A panel gripper's frame stands off from its round mounting foot, and one member joins the two: its ends are flat against the foot and against a frame plate 315 mm ahead, both of weldable steel. The robot can load it with 3.0 kN m of bending and 1.9 kN m of torsion, and an 89 mm tube is joined to its side 270 mm ahead of the foot. The foot's M10 screws lie on a 160 mm circle, have heads 16 mm across, and must be reached with a key; 300 are needed a year.

Bending comes from any direction and torsion with it, so a round tube is the right section. The screw heads leave a 144 mm circle free. A standard tube of 114.3 mm stays 15 mm inside it, enough for the weld and the key, and is wide enough for the 89 mm tube to be coped onto its side.

With a 5 mm wall the section modulus is 45,000 mm³. Bending gives 3.0 kN m / 45,000 = 67 MPa and torsion 21 MPa, which leaves room for the welds in S235. An 88.9 mm tube of the same wall would bear 115 MPa and have less than half the stiffness, and the panel would swing more.

The piece is simply sawn square to 315 mm. Square ends set how straight the frame stands on its foot. No holes or copes are cut in it: the joining tube is shaped to fit, so this one keeps its full section.

CAD program (build123d, mm):

```python
"""Neck."""

import functools
import math
from dataclasses import dataclass
from build123d import *

CENTRE = ((0, 0),)
WAYS = {"+X": (1, 0, 0), "-X": (-1, 0, 0), "+Y": (0, 1, 0), "-Y": (0, -1, 0), "+Z": (0, 0, 1), "-Z": (0, 0, -1)}


def face(way, x=0, y=0, z=0):
    """A working face through a point. Its first axis is X, or Y where it looks along X."""
    return Plane((x, y, z), WAYS["+Y" if "X" in way else "+X"], WAYS[way]).location


def spread(at, points, z=0):
    return [at * Pos(x, y, z) for x, y in points]


def spin(angle):
    return Rot(0, 0, angle)


def turn(outline, at=Location(), mode=Mode.ADD):
    """Revolves a half section of (diameter, z) about the normal of a face."""
    with BuildSketch(Plane.XZ, mode=Mode.PRIVATE) as section:
        Polygon(*[(d / 2, z) for d, z in outline], align=None)
    solid = revolve(section.sketch, Axis.Z, mode=Mode.PRIVATE)
    solids = Compound([place * solid for place in (at if isinstance(at, list) else [at])])
    return solids if mode == Mode.PRIVATE else add(solids.solids(), mode=mode)


def rod(d, z0, z1, at=Location(), mode=Mode.ADD, bore=0):
    return turn([(bore, z0), (d, z0), (d, z1), (bore, z1)], at, mode)


@dataclass
class Bore:
    """A round pocket from z down. over: metal above z; cored: its size as cast; fit: a seat, with a lead-in (so much wider, so long)."""
    d: float
    depth: float
    points: list = CENTRE
    z: float = 0
    over: float = 0
    cored: float = 0
    fit: bool = False
    lead: tuple = (1, 0.5)

    def room(self, at):
        mouth = [(self.d, -self.lead[1]), (self.d + self.lead[0], 0)] if self.fit else [(self.d, self.over)]
        return turn([(0, -self.depth), (self.d, -self.depth), *mouth, (0, self.over)], spread(at, self.points, self.z), Mode.PRIVATE)


def cut(at, *features):
    add([solid for feature in features for solid in feature.room(at).solids()], mode=Mode.SUBTRACT)


def machine(sides):
    """Cuts the features of each face: {name: (face, features)}."""
    for at, features in sides.values():
        cut(at, *features)


ADAPTER_T = 30
NECK_FOOT_T = 14
PLATE_Z = 359
SPINE_D, SPINE_WALL, SPINE_Y, SPINE_FROM, SPINE_TO, GRIP_NECK_D = 89, 4, 245, -660, 935, 114.3
RISER_D = 48
RISER_ANGLE = 110
RISER_L = 560
POST, POST_D = ((803, 47), (882, 300)), 35
BRACE, CROSS_BAR, BAR_D = ((61, -208), (228, 69)), ((-58, -72), (113, -85)), 22
OUTRIGGER_SIDES = {"neck cope": (face("+Y") * spin(90), [Bore(GRIP_NECK_D, SPINE_D + 2, z=SPINE_D / 2 + 1, cored=118)]),
                   "spine cope": (face("+X", z=SPINE_Y) * spin(90), [Bore(SPINE_D, SPINE_D + 2, z=SPINE_D / 2 + 1, cored=76)])}
RISER_SIDES = {"cope": (Rot(0, 90 - RISER_ANGLE, 0) * face("-X") * spin(90), [Bore(SPINE_D, 86, z=43, cored=20)])}
SAWN = {"Neck": (GRIP_NECK_D, 5, 0, PLATE_Z - ADAPTER_T - NECK_FOOT_T), "Spine": (SPINE_D, SPINE_WALL, SPINE_FROM, SPINE_TO),
        "Outrigger": (SPINE_D, SPINE_WALL, 40, SPINE_Y - 19), "Riser": (RISER_D, 3, 20, RISER_L),
        "Post": (POST_D, 0, 0, round(math.dist(*POST))), "Brace": (BAR_D, 0, 0, round(math.dist(*BRACE))), "Cross bar": (BAR_D, 0, 0, round(math.dist(*CROSS_BAR)))}


@functools.cache
def make_sawn(name):
    d, wall, z0, z1 = SAWN[name]
    with BuildPart() as tube:
        rod(d, z0, z1, bore=wall and d - 2 * wall)
        machine({"Riser": RISER_SIDES, "Outrigger": OUTRIGGER_SIDES}.get(name, {}))
    return tube.part


result = make_sawn('Neck')
```
